An air conditioner of 5 kW needs a fixed restriction between its filter drier and its evaporator, without moving parts.

- Duty: about 122 kg/h of liquid R22, from 18.9 down to 6.3 bar. The circuit must hold 26 bar.
- Inlet: the drier's socket, which opens downward. Its bottom is the datum.
- Outlet: an elbow's socket, also opening downward, its bottom 100 mm to the left and 39.5 mm up, at the same depth.
- Both sockets have a 3.3 mm bore, are 7 mm deep and are torch-brazed.
- A hot upright pipe, 9.5 mm thick, stands 45 mm to the left of the datum and 37 mm in front of it. Keep 15 mm clear of it.
- The casing's side wall is 34 mm to the right.
- One to a unit, 400 units a year.

A long narrow bore can do the metering by friction alone. I chose drawn copper tube of 3.2 x 0.6 mm, which leaves a 2.0 mm bore, and a length of about 750 mm. This pairing is calculated, and the flow has to be confirmed on a running unit.

The sockets are only some 107 mm apart, so most of the length must be stored. Four turns of 20 mm radius take up 4 x 2π x 20 = 503 mm. At a pitch of 4 mm they are just 16 mm wide between centres, with 0.8 mm between turns.

The turns lie in front of the drier's line and keep about 24 mm from the hot pipe. From them the tube drops, crosses to the left behind that pipe with 30 mm between, and rises into the elbow, because both sockets open downward. These bends also have a 20 mm radius.

Pressure matters little to so thin a tube: 2.6 x 3.2 / (2 x 0.6) = 7 MPa.

The model, in build123d:

```python
"""Capillary. From the drier down through a coil, across, and up into the feed elbow."""

from collections import namedtuple
from build123d import *

LEFT = (-1, 0, 0)
REAR = (0, 1, 0)
SHEET = 1.2
OUTLET_GAP = 12
TUBE_PITCH, ROW_PITCH, TUBES = 25.4, 22, 8
CIRCUIT = TUBES * TUBE_PITCH  # each coil is two circuits, one above the other
SOCKET = 7
FITTING_REACH = 12
HEADER_X = 250
Coil = namedtuple("Coil", "rows z")  # the rows' y from inlet to outlet, and the underside
EVAPORATOR = Coil(tuple(-SHEET - OUTLET_GAP - ROW_PITCH * (k + 0.5) for k in range(3)), 480)
FEED_X = 150
FEED_Z = EVAPORATOR.z + 1.5 * CIRCUIT - TUBE_PITCH / 4  # midway between the evaporator's two inlets
DRIER_Z = 720
CAPILLARY_D, CAPILLARY_WALL, CAPILLARY_R, CAPILLARY_TURNS, CAPILLARY_PITCH = 3.2, 0.6, 20, 4, 4  # 750 long
CAPILLARY_Z, CAPILLARY_LOW = 690, 656


def frame(origin, x_dir, z_dir):
    return Location(Plane(origin, x_dir, z_dir))


def tube(path, d, wall):
    with BuildPart() as piece:
        with BuildSketch(Plane(origin=path @ 0, z_dir=path % 0)):
            Circle(d / 2)
            Circle(d / 2 - wall, mode=Mode.SUBTRACT)
        sweep(path=path)
    return piece.part


CAPILLARY_LEAD = DRIER_Z + SOCKET - CAPILLARY_Z
CAPILLARY_LEGS = (CAPILLARY_Z - CAPILLARY_LOW, HEADER_X - CAPILLARY_TURNS * CAPILLARY_PITCH - FEED_X, FEED_Z - FITTING_REACH - CAPILLARY_LOW)  # down, across and up

down, across, up = CAPILLARY_LEGS
low, axis = -CAPILLARY_LEAD - down, frame((0, -CAPILLARY_R, -CAPILLARY_LEAD), REAR, LEFT)
turn = Helix(CAPILLARY_PITCH, CAPILLARY_PITCH, CAPILLARY_R)
turns = [axis * Pos(0, 0, k * CAPILLARY_PITCH) * turn for k in range(CAPILLARY_TURNS)]
out = turns[-1] @ 1
with BuildLine() as route:
    Line((0, 0, 0), turns[0] @ 0)
    add(turns)
    FilletPolyline(out, (out.X, 0, low), (out.X - across, 0, low), (out.X - across, 0, low + up), radius=CAPILLARY_R)

result = tube(route.wire(), CAPILLARY_D, CAPILLARY_WALL)
```
